Under a drone's fuel cell module hangs a case for the power converter's board. It holds the board and leads its heat into passing air. Datum: middle of the board, y to the rear.

- Board 102 x 84 x 1.6 mm, with M3 screws at (±41, -34), (±46, 34), (1.5, -12) and (-22, 34). Solder pins in its front part reach up to 3.5 mm below it.
- A soft pad, 68 x 44 mm at (17.5, 20), with an 8 mm hole round the screw at (46, 34), takes the heat from the board's underside. It works at 0.8 mm thick.
- A bonded fin block, 118.8 wide, 20 long and 19.5 mm high, starts at y = 44. A 5 mm foam filter follows it.
- The module's flat floor is the lid. It has M3 threads at (±57, -36) and (±57, 16), and openings at (±27, -18) where fans draw the air up.
- Heat: 57 W at full load, about 40 W of it through the fins. Outside air to 35 °C, rain, dust.
- 120 a year.

The case is also the heat path from pad to fins, so I mill it from 6061-T6 plate: 124 x 116 x 22 mm, in two set-ups. The rear is left open. Air enters there through filter and fins, crosses the board and leaves through the lid.

The height follows from the fins: a 2 mm floor, 19.5 mm of fins and 0.5 mm of clearance. Six bosses hold the board 6.5 mm up, 4.5 mm over the front floor. The longest solder pins reach down 3.5 mm, so they clear the metal by 1 mm; on bosses 1 mm lower they would touch it and could short the converter through the case. Above the board 13.9 mm stay free.

Under the pad the floor rises to a bed 5.7 mm thick, 0.8 mm below the board, and runs back to the fins. Carrying 40 W over some 24 mm costs about 8 K in the bed; a plain 2 mm floor would cost 24 K. The corners behind the bed are relieved, so the fin block stands tight against its edge.

Four posts beside the board take long M3 screws from below, with sunk heads. The walls are 2 mm thick.

CAD program (CadQuery, mm):

```python
"""Control case."""

import math
import cadquery as cq

CLEAR = {3: 3.4, 4: 4.5, 5: 5.5, 6: 6.6}  # clearance holes, ISO 273
CASE, CASE_WALL, CASE_ROUND, CASE_FLOOR, CASE_BOSS_HEIGHT = (124, 116, 22), 2, 5, 2, 4.5  # the bosses keep the board's solder pins 1 mm off the floor
CASE_FRONT = -46
CASE_REAR, CASE_MOUTH = CASE_FRONT + CASE[1], (CASE[0] - 2 * CASE_WALL, CASE[2] - CASE_FLOOR)  # cooling air enters at the open rear
CASE_SCREWS, CASE_POST_D, CASE_SPOT, CASE_SPOT_DEPTH = [(x, y) for x in (-57, 57) for y in (-36, 16)], 10, 6.5, 2
STACK_BOARD_SCREWS = [(-41, -34), (41, -34), (-46, 34), (46, 34), (1.5, -12), (-22, 34)]
CASE_BOSS_D = 7
CONVERTER_PAD_ROOM = 0.8
BED_FROM, BED_TO = -2, 44  # the case's floor rises to that pad, and spreads the heat along the fins behind it

CASE_BOARD_Z, CASE_POCKET_ROUND = CASE_FLOOR + CASE_BOSS_HEIGHT, 3.5
BED_Z = CASE_BOARD_Z - CONVERTER_PAD_ROOM


def case_room(floor, end=CASE_REAR + 2 * CASE_POCKET_ROUND):
    """The case's room above floor, from its front wall to end; in full it runs out at the rear."""
    front = CASE_FRONT + CASE_WALL
    room = cq.Sketch().push([(0, (front + end) / 2)]).rect(CASE_MOUTH[0], end - front).reset()
    for x, y in CASE_SCREWS:  # the front posts run into the corners
        depth = CASE_POST_D if y > 0 else 2 * CASE_POST_D
        centre = (x + math.copysign(CASE_POST_D / 2, x), y + CASE_POST_D / 2 - depth / 2)
        room = room.push([centre]).rect(2 * CASE_POST_D, depth, mode="s").reset()
    room = room.vertices().fillet(CASE_POCKET_ROUND).reset()
    return cq.Workplane("XY", origin=(0, 0, floor)).placeSketch(room).extrude(CASE[2])


def fin_seat():
    """The floor behind the bed; its corners are relieved, so that the fins stand against the bed's edge."""
    side, end, r = CASE_MOUTH[0] / 2, CASE_REAR + 2 * CASE_POCKET_ROUND, CASE_POCKET_ROUND
    return (
        cq.Workplane("XY", origin=(0, 0, CASE_FLOOR))
        .moveTo(-side, end)
        .lineTo(-side, BED_TO)
        .threePointArc((-side + r, BED_TO - r), (-side + 2 * r, BED_TO))
        .lineTo(side - 2 * r, BED_TO)
        .threePointArc((side - r, BED_TO - r), (side, BED_TO))
        .lineTo(side, end)
        .close()
        .extrude(CASE[2])
    )


def make_control_case():
    """The module's fans draw outside air in at its rear, through filter and fins, over the board and up through both openings in the lid.

    x and y start at the middle of the board, z at the case's underside.
    """
    case = (
        cq.Workplane("XY", origin=(0, CASE_FRONT, 0))
        .box(*CASE, centered=(True, False, False))
        .edges("|Z and <Y")
        .fillet(CASE_ROUND)
        .cut(case_room(BED_Z))
        .cut(case_room(CASE_FLOOR, BED_FROM))
        .cut(fin_seat())
    )
    bosses = cq.Workplane("XY").pushPoints(STACK_BOARD_SCREWS).circle(CASE_BOSS_D / 2).extrude(CASE_BOARD_Z)
    holes = cq.Workplane("XY").pushPoints(STACK_BOARD_SCREWS).circle(3 / 2).extrude(CASE[2])
    case = case.union(bosses).cut(holes)
    underside = cq.Workplane(cq.Plane(origin=(0, 0, 0), xDir=(1, 0, 0), normal=(0, 0, -1)))
    return (
        case.copyWorkplane(underside)
        .pushPoints([(x, -y) for x, y in CASE_SCREWS])  # y runs backwards seen from below
        .cboreHole(CLEAR[3], CASE_SPOT, CASE_SPOT_DEPTH)
    )


result = make_control_case()
```
